A sheet hood covers the end of a loading conveyor, where pushers on a chain swing up round a sprocket. This piece closes the hood's open end, on the side where the pushers travel out to the loading deck.

Measured from the deck's top and the conveyor's centre line:

- The hood's outline is 304 mm wide. Its sides rise to 9 mm, then slope in to a flat top 224 mm wide at 35 mm. The piece is joined to that edge all round.
- The two deck halves slide sideways beneath it when the item width is reset, and must not be scraped. Between them lies the pushers' channel, 21 mm deep and 26 to 108 mm wide.
- Pushers 8 mm wide, reaching 8 mm above the deck, pass through on the centre line at up to 0.8 m/s.
- Hands will brush against it, so no sharp corners.

Dry room with crumbs. 300 a year.

It carries no load, so the choice is thin flat sheet that welds cleanly to the hood: DC01, 1.5 mm, laser-cut and painted with it. No folds are needed, because the weld along the hood's edge stiffens it.

The outline follows the hood but stops 1 mm above the deck, so the halves slide under it freely. The opening is 58 mm wide and reaches 33 mm above the deck. That leaves 25 mm over the pushers and at each side. For a pusher that leans or carries a crumb, an opening of 52 by 18 mm would do, with 10 mm above and 22 mm at each side. But a finger fits in too. The pushers come out here, so they thrust a straight finger back out, but one hooked behind the edge needs 25 mm if it isn't to be crushed. Above the opening a strip of 2 mm is left, which keeps the piece whole. All but 0.5 mm of it lies against the hood's own edge, and is welded to that. The larger opening also lets more of the hand in to the pushers that swing up round the sprocket, less than 50 mm behind the sheet. So a sign on the hood must say to stop the chain before reaching in. The model still lacks this sign. The rest of the end stays shut above the deck. With the halves set for the widest items, a gap 22 mm high is left under the sheet beside the opening, out to 54 mm from the centre line. Corners have a 3 mm radius, and so do the two at the foot of the opening, 1 mm above the deck. Those hang free over the channel when it is set wide, so left square they would miss the brief.

The part in build123d (millimetres):

```python
"""Tail hood mouth.

x runs with the pushers, y = 0 is the conveyor's centre line and z = 0 the floor, so the deck's top lies at z = 841.
"""

import math
from build123d import *

TABLE = 820
CUT = Mode.SUBTRACT
RIGHT = (1, 0, 0)
REAR = (0, 1, 0)
UP = (0, 0, 1)
ALONG = {"X": RIGHT, "Y": REAR, "Z": UP}


def across(axis, at):
    return {"X": Plane.YZ.offset(at), "Y": Plane.XZ.offset(-at), "Z": Plane.XY.offset(at)}[axis]


def oblong(u0, u1, v0, v1, radius=0):
    return [(u0, v0, radius), (u1, v0, radius), (u1, v1, radius), (u0, v1, radius)]


def outline(corners):
    """A sketch through corners (u, v) or (u, v, radius)."""
    spots, stops = [Vector(c[0], c[1]) for c in corners], []
    for k, (here, corner) in enumerate(zip(spots, corners)):
        radius = corner[2] if len(corner) > 2 else 0
        back, on_ = (spots[k - 1] - here).normalized(), (spots[(k + 1) % len(spots)] - here).normalized()
        half = math.radians(back.get_angle(on_)) / 2
        stops.append((here + back * radius / math.tan(half), here + (back + on_).normalized() * (radius / math.sin(half) - radius), here + on_ * radius / math.tan(half)) if radius else (here,))
    with BuildSketch(mode=Mode.PRIVATE) as sketch:
        with BuildLine():
            for before, stop in zip(stops[-1:] + stops, stops):
                if (stop[0] - before[-1]).length > 1e-6:
                    Line(before[-1], stop[0])
                if len(stop) > 1:
                    ThreePointArc(*stop)
        make_face()
    return sketch.sketch


def prism(axis, start, end, corners, mode=Mode.ADD):
    """Extrudes an outline, or a sketch, along an axis."""
    start, end = sorted((start, end))
    extrude(across(axis, start) * (outline(corners) if isinstance(corners, list) else corners), end - start, ALONG[axis], mode=mode)


PANEL_SHEET = 1.5
DECK_TOP = 841
CHANNEL_HALF = 24
HOOD_X = (-2256, -2070)
HOOD_HALF = 152
HOOD_TOP = 876
HOOD_SECTION = [(HOOD_HALF, TABLE), (HOOD_HALF, HOOD_TOP - 26), (HOOD_HALF - 40, HOOD_TOP), (40 - HOOD_HALF, HOOD_TOP), (-HOOD_HALF, HOOD_TOP - 26), (-HOOD_HALF, TABLE)]

x = (HOOD_X[1], HOOD_X[1] + PANEL_SHEET)
with BuildPart() as mouth:
    prism("X", *x, [(y, max(z, DECK_TOP + 1), 3) for y, z in HOOD_SECTION])
    prism("X", *x, oblong(-CHANNEL_HALF - 5, CHANNEL_HALF + 5, TABLE, DECK_TOP + 33, 3), CUT)  # the pushers come out here, 25 clear of its edge
    fillet(mouth.edges().filter_by(Axis.X).group_by(Axis.Z)[0].sort_by(Axis.Y)[1:3], 3)  # the corners at the opening's foot

result = mouth.part
```
